Under each cam handle of a sliding bar we need a springy seat, 6,000 a year. Without it, small differences in the track would make the lock loose or too stiff.

Take the point on the bar's aluminium floor under the cam's middle as datum. The cam is 30 mm wide, across the bar, in a space 33 mm wide. The bar ends 11 mm from the datum, and the seat shouldn't stick out. With the handle shut, the cam's lowest line is 1.0 mm above the floor. An M5 screw passes up through the floor 6 mm to one side, across the bar.

Over the last 0.3 mm of the cam's stroke the force should rise from nothing to about 330 N, and the seat mustn't go flat before 500 N. The nylon handle slides on it ten times a day and comes to rest on its edge. Three years' life is enough if it can be replaced.

The space is only 1.0 mm high, so the spring has to be a shallow arch of thin strip. Stainless 301 spring strip, 0.8 mm thick, is bent to 21 × 29.8 mm with a flat 10 mm crown for the cam. The shape given is the pressed one, with 0.2 mm under the crown; free, it stands 0.3 mm higher.

Beside the 5.3 mm screw hole 24.5 mm of width remains, and the full width is 29.8 mm. As a beam on its two ends it gives 1,050 to 1,270 N/mm, so 0.3 mm makes 310 to 380 N. It goes flat after 0.5 mm, above 500 N.

Bending at the hole is 330 × 21 / 4 / 2.61 = 660 MPa, with a higher peak at its rim. That is over the fatigue limit, so it is a wear part; 10,000 closings is an estimate to be tested.

Piercing, blanking and forming suit strip. The bends are wide, 4 mm inside, and the corners are rounded 1 mm.

The part in CadQuery (millimetres):

```python
"""Wear plate."""

import math
import cadquery as cq

BAR_H = 25.5
BAR_FLOOR = 2.5
PIVOT_Z = -15.5
SCREW_Y = 6
SCREW_HOLE = 5.3
CAM_R = 5
CAM_THROW = 1.5
PAST_CENTRE = 8
CAM_REACH = CAM_R + CAM_THROW * math.cos(math.radians(PAST_CENTRE))
WEAR_L = 21
WEAR_W = 29.8
WEAR_T = 0.8
WEAR_R = 1
WEAR_CROWN = 10
WEAR_BEND = 4
WEAR_RISE = BAR_H - BAR_FLOOR + PIVOT_Z - CAM_REACH - WEAR_T

underside = [(-WEAR_L / 2, 0), (-WEAR_CROWN / 2, WEAR_RISE), (WEAR_CROWN / 2, WEAR_RISE), (WEAR_L / 2, 0)]
section = (
    cq.Sketch()
    .polygon(underside + [(x, z + WEAR_T) for x, z in underside[::-1]] + underside[:1])
    .vertices(">>Y[1]")
    .fillet(WEAR_BEND)
    .reset()
    .vertices(">Y")
    .fillet(WEAR_BEND + WEAR_T)
    .reset()
)
plate = (
    cq.Workplane("XZ", origin=(0, WEAR_W / 2, 0))
    .placeSketch(section)
    .extrude(WEAR_W)
    .edges("|Z")
    .fillet(WEAR_R)
    .faces(">Z")
    .workplane(origin=(0, SCREW_Y, 0))
    .hole(SCREW_HOLE)
)

result = plate
```
